In the middle of a vibrating feeder bowl, loose wire coils about 8 mm across and 10 mm long must move outward onto a ring-shaped gutter. The gutter's inner edge has a radius of 109.5 mm, and its top is 6.5 mm above the bowl's flat floor. The part also clamps the bowl: a central M8 × 25 cap screw passes through it and the 2 mm floor into the drive below, which shakes everything on it, so weight counts. 480 of these are made a year.

Coils walk outward if the floor slopes and each step goes down. A cone does this, and it is a simple turned part. Aluminium 6061-T6, cut from a sawn slice of bar and anodised, weighs about 1.3 kg; steel would be nearly three times that on the drive.

The outside radius is 109 mm, 0.5 mm inside the gutter's edge, too narrow a gap for a coil. The rim is 7 mm high, so coils drop 0.5 mm onto the gutter and meet no edge. From there the surface rises to 22 mm at a radius of 20 mm, a slope of nearly 10°.

The screw's head sits on a shoulder 11 mm up, in a 14.5 mm counterbore, with its top 3 mm below the cone's. That leaves 25 − 11 − 2 = 12 mm of thread in the drive. A coil may settle in the shallow well above the head; this needs testing.

The part in FreeCAD (millimetres):

```python
"""Bowl cone."""

import FreeCAD as App
import Part
from FreeCAD import Vector

BOWL_T = 2
GUTTER_Z = 8.5
CONE_R = 109


def turned(points):
    """A body turned about z from (radius, z)."""
    corners = [Vector(r, 0, z) for r, z in points]
    face = Part.Face(Part.makePolygon(corners + corners[:1]))
    return face.revolve(Vector(0, 0, 0), Vector(0, 0, 1), 360)


CONE_PROFILE = [(4.5, 0), (CONE_R, 0), (CONE_R, GUTTER_Z + 0.5 - BOWL_T), (20, 22), (7.25, 22), (7.25, 11), (4.5, 11)]

cone = turned(CONE_PROFILE)

result = cone
Part.show(result)
```
